- A sheet-steel cabinet has two doors side by side, and only a 50 mm strip of its 2.5 mm wall between their openings. Both doors lock onto that strip. This part keeps it from bending.
- Datum: top of the cabinet's 5 mm steel floor, and the middle line between the doors.
- A steel header bar crosses above, with its underside at 820.
- The locks' cams turn behind the wall at a height of 410. Their tips come to 13 mm from the middle line on each side.
- An opening in the floor begins 47.5 mm in from the wall's inner face.
- Load: somebody pulls at both locked doors, 600 N in all, outward at the cams.
- 10 cabinets a year.

The wall strip alone has a second moment of 50 × 2.5³/12 = 65 mm⁴ and would bow at the first pull. A post behind it, tied to floor and header, carries the load instead.

- I take S235 box section, 20 × 40 × 2.5, with the 40 in the direction of the pull. With its rounded corners that gives 48,600 mm⁴.
- Pulled at mid-length, 600 N × 820/4 = 123 N m makes 51 MPa, and the post bends by about 0.7 mm.
- The width of 20 leaves 3 mm to each cam tip.
- The depth of 40 lets it stand on the floor strip, 7.5 mm behind the opening.
- Sawn square to 820, it fits between floor and header and is welded to both and to the wall. It needs no holes.

CAD program (build123d, mm):

```python
"""Mullion. Behind the wall between the rear doors, where their cams pull.

z = 0 lies 255 under the top of the cabinet's floor, on which the post stands; x = 0 is the middle line between the doors.
"""

from build123d import *

DECK = 250
FLOOR_T = 5
FLOOR = DECK + FLOOR_T
CROSS_BAR = (40, 60, 4, 6)
MULLION = (20, 40, 2.5, 4)
HEADER_Z = 1105
CUT = Mode.SUBTRACT


def plate(width, height, thickness, radius=0, plane=Plane.XY, mode=Mode.ADD):
    with BuildSketch(plane) as outline:
        RectangleRounded(width, height, radius) if radius else Rectangle(width, height)
    extrude(outline.sketch, amount=thickness, dir=plane.z_dir, mode=mode)


def box_section(width, height, wall, radius, length, plane):
    plate(width, height, length, radius, plane)
    plate(width - 2 * wall, height - 2 * wall, length, radius - wall, plane, CUT)


def level(z, x=0, y=0):
    return Plane(origin=(x, y, z))


with BuildPart() as post:
    box_section(*MULLION, HEADER_Z - CROSS_BAR[1] / 2 - FLOOR, level(FLOOR))

result = post.part
```
